Each of the 18 slots in a servo motor's stator needs a liner between copper and steel, 54,000 a year in all. The slot runs 70 mm through the core. Measured from the motor's axis, it starts at radius 26.2 mm, its flanks open at 10° to each side, and it ends in a round of 3.6 mm radius centred at 34.4 mm. It must take 52 turns of 0.8 mm wire, and a separate wedge closes the mouth. The nearest coil end crosses 3.5 mm beyond the core, and the 0.2 mm of tape round it leaves 3.3 mm free. The winding is fed from a 400 V drive, runs near 111 °C and is switched off at 130 °C. Resin later fills the gaps.

Every tenth of a millimetre here is taken from the copper, so the liner is thin film: PET, 0.25 mm thick. It is cut as a flat strip on a steel-rule die and formed hot over a mandrel into a U that fits the slot's flanks and round bottom. The developed strip is about 27.5 mm wide.

The legs run all the way down to the slot's neck at radius 26.2 mm. A wedge can then lap inside them, and no bare steel shows beside the wire.

The liner is 76 mm long, so it stands 3 mm out of the core at each end. That keeps the wire off the sharp edge of the end sheet and still leaves 0.3 mm to the tape on the nearest coil end. PET gives little reserve above 130 °C, so the cut-out has to protect it.

The model, in build123d:

```python
"""Slot liner."""

from math import cos, radians, sin
from build123d import *

SHEET_T, SHEETS = 0.5, 140
STACK_L = SHEETS * SHEET_T
SLOTS = 18
SLOT_R = 3.6
SLOT_CENTRE = 34.4
SLOT_NECK = 26.2
SLOT_PITCH = 360 / SLOTS
LINER_T, LINER_OUT = 0.25, 3


def slot_section(inset, start):
    """A slot along +x, from the radius start to its round bottom; its flanks leave parallel teeth."""
    r, half = SLOT_R - inset, radians(SLOT_PITCH / 2)
    neck = (r + (start - SLOT_CENTRE) * sin(half)) / cos(half)
    x, y = SLOT_CENTRE - r * sin(half), r * cos(half)
    with BuildSketch() as slot:
        with BuildLine():
            Polyline((x, y), (start, neck), (start, -neck), (x, -y))
            ThreePointArc((x, -y), (SLOT_CENTRE + r, 0), (x, y))
        make_face()
    return slot.sketch


with BuildPart() as liner:
    with BuildSketch():
        add(slot_section(0, SLOT_NECK))
        add(slot_section(LINER_T, SLOT_NECK - 1), mode=Mode.SUBTRACT)
    extrude(amount=STACK_L + 2 * LINER_OUT)

result = liner.part
```
